Two pins like this hinge the digging head of an underwater robot to its hull. Distances run outward along the pin from the inner lug's inside face.
- Inner lug 0–10 mm, outer lug 47–57 mm, both reamed to 25 mm.
- Arm boss 11–46 mm, with a bronze bush of 25 mm bore, 25 mm long, in its middle. The bush has a grease groove at 28.5 mm.
- The inner lug has an M6 thread 19.5 mm above the pin's axis, to hold the pin.
- The pin goes in from the inside. Grease must come from the outside, through a 28 mm hole in the hull's wall at 74 mm, by an M6 nipple.
- Load: 13 kN across the pin, swinging slowly through 48°.
- Gritty water, no paint possible.
- 80 a year.

Between the lugs the pin is a short beam: 13,000 / 4 × (47 − 12.5) = 112 N·m, or 73 MPa on 25 mm and up to about three times that at the edge of the grease hole. The bush sees 13,000 / (25 × 25) = 21 MPa. Quenched and tempered 420 stainless carries that and runs bare in water.

The shank is 24.95 mm, 0.05 under its holes, and 59 mm long, so it shows 2 mm beyond the outer lug. A 52 × 6 mm head stops it on the inner lug, and one M6 screw through the head keeps it from turning or backing out.

Because it can't turn, the grease outlet stays where it is put. The nipple screws into the tip, a 5 mm hole runs in along the axis, and a 3 mm cross hole comes out at 28.5 mm, under the bush's groove.

CAD program (CadQuery, mm):

```python
"""Pivot pin. z = 0 is the inner lug's inside face, and outward is -z; x points up, to the keeper screw."""

import cadquery as cq

CORE = {6: 5}
CLEAR = {6: 6.6}
PLAY = 0.05
BOSS_L = 35
LUG_T = 10
LUG_PLAY = 1
PIVOT_PIN = 25
KEEPER = 7
PIN_HEAD = 6


def tapped(d, depth, drilled):
    """A blind thread, up from the origin; its core is drilled to the depth given."""
    core = CORE[d]
    return (
        cq.Workplane("XZ")
        .polyline([(0, 0), (d / 2, 0), (d / 2, depth), (core / 2, depth), (core / 2, drilled), (0, drilled + 0.3 * core)])
        .close()
        .revolve(360, (0, 0), (0, 1))
    )


def pin(d, length):
    shank = cq.Workplane("XY").circle((d - PLAY) / 2).extrude(-length).faces("<Z").edges().chamfer(1.5)
    head = (
        cq.Workplane("XY")
        .circle((d + 2 * KEEPER + 13) / 2)
        .extrude(PIN_HEAD)
        .faces(">Z")
        .edges()
        .chamfer(1)
        .faces(">Z")
        .workplane(origin=(0, 0, PIN_HEAD))
        .pushPoints([(d / 2 + KEEPER, 0)])
        .hole(CLEAR[6])
    )
    return head.union(shank)


PIVOT_PIN_L, GREASE_WAY = BOSS_L + 2 * (LUG_T + LUG_PLAY) + 2, 3
PIN_OUTLET = (0, 0, -LUG_T - LUG_PLAY - BOSS_L / 2)

outlet = cq.Workplane("XZ", origin=PIN_OUTLET).circle(GREASE_WAY / 2).extrude(-PIVOT_PIN / 2)

greased = (
    pin(PIVOT_PIN, PIVOT_PIN_L)
    .cut(tapped(6, 8, PIVOT_PIN_L + PIN_OUTLET[2] + GREASE_WAY).translate((0, 0, -PIVOT_PIN_L)))
    .cut(outlet)
)

result = greased
```
